- Holds the battery in the middle of a combat robot and braces its two side walls against each other.
- Battery: 72 long, 70 wide, 24 high, 260 g, on 3 mm foam all round. It lifts out upward and is held by two ties, 10 wide, running lengthwise.
- Fixing: a lug 16 wide on each wall reaches in to 36 from the centre line. Its underside has M3 threads at ±4.5 lengthwise and 41.5 from the centre line.
- Loads: 150 N from lug to lug; 35 N from the battery in a collision, in any level direction.
- Speed controllers and a receiver are stuck flat under it, over a length of 74.
- Room: 87 lengthwise between the motor mounts. Belts run 48 from the centre line.
- One a year, with no special tooling. Sizes are in mm.

One folded sheet can be both tray and strut. It is 1.5 mm aluminium 5052-H32, a grade that bends without cracking, laser cut with no tooling.

The floor runs straight from lug to lug and ends in two ears, 24 mm wide, that are screwed up under them. A strip of that width alone, 83 mm between screws, buckles at about 0.68 kN, against 150 N. The ears end 46 mm from the centre line, 2 mm short of the belts.

Walls stop the battery on every side. The two end walls are 60 mm long and 16.5 mm high. Each long side has two walls, 18 mm wide and 22 mm high, one on either side of its ear, so the ear can run out flat between them. Slots 1.5 mm wide separate bends from ears. The tray is 81 mm long, which fits between the motor mounts, and its underside is flat for the electronics.

The model, in CadQuery:

```python
"""Battery cradle, built upside down: its underside is at z = 0 and its walls point to -z. They stop the pack all round, and its floor is the strut between the two lugs."""

import math
import cadquery as cq

STRIP = 1.5
M3_CLEAR = 3.4
CELL_D, CELL_L, WRAP, END_ROOM = 23, 34, 0.5, 2  # 4/5 sub-C cells, three by two; tabs, insulating discs and wrap at each end
PACK_L = 2 * (CELL_L + END_ROOM)
PACK_W = 3 * CELL_D + 2 * WRAP
PAD_W = 12
PAD_L = 60
PAD_T = 3
CRADLE_X = PACK_L / 2 + PAD_T + STRIP
CRADLE_Y = PACK_W / 2 + PAD_T + STRIP
END_WALL_H, SIDE_WALL_H, SIDE_WALL_W = STRIP + PAD_T + PAD_W, 22, 18
EAR_W, EAR_Y, EAR_SCREW_X, EAR_SCREW_Y = 24, 46, 4.5, 41.5
SIDE_WALL_X = (EAR_W + SIDE_WALL_W) / 2 + STRIP


def four(x, y):
    return [(sx * x, sy * y) for sx in (-1, 1) for sy in (-1, 1)]


def fold_section(plane, at, leg, gauge):
    """A square bend and its leg: the wall lies under y = 0, the leg's outer face at x = at."""
    way, r = math.copysign(1, at), 2 * gauge
    start, inner_r = at - way * r, r - gauge
    k = math.sqrt(0.5)
    return (
        plane.moveTo(start, 0)
        .threePointArc((start + way * r * k, r * k - r), (at, -r))
        .lineTo(at, -leg)
        .lineTo(at - way * gauge, -leg)
        .lineTo(at - way * gauge, -r)
        .threePointArc((start + way * inner_r * k, inner_r * k - r), (start, -gauge))
        .close()
    )


def cradle_floor():
    """The floor with its two ears, up to where its walls begin."""
    half_w = CRADLE_Y - 2 * STRIP
    ears = cq.Workplane("XY").rect(EAR_W, 2 * EAR_Y).extrude(-STRIP).edges("|Z").fillet(2)
    return (
        cq.Workplane("XY")
        .rect(2 * CRADLE_X - 4 * STRIP, 2 * half_w)
        .extrude(-STRIP)
        .edges("|Z")
        .fillet(2)
        .union(ears)
        .cut(
            cq.Workplane("XY")
            .pushPoints(four((EAR_W + STRIP) / 2, half_w))
            .slot2D(3 * STRIP, STRIP, 90)
            .extrude(-STRIP)
        )
        .cut(
            cq.Workplane("XY")
            .pushPoints(four(EAR_SCREW_X, EAR_SCREW_Y))
            .circle(M3_CLEAR / 2)
            .extrude(-STRIP)
        )
    )


cradle = cradle_floor()
for way in (-1, 1):
    end_wall = fold_section(cq.Workplane("XZ"), way * CRADLE_X, END_WALL_H, STRIP)
    cradle = cradle.union(end_wall.extrude(PAD_L / 2, both=True))
    for x in (-SIDE_WALL_X, SIDE_WALL_X):
        side_wall = fold_section(cq.Workplane("YZ", origin=(x, 0, 0)), way * CRADLE_Y, SIDE_WALL_H, STRIP)
        cradle = cradle.union(side_wall.extrude(SIDE_WALL_W / 2, both=True))

result = cradle
```
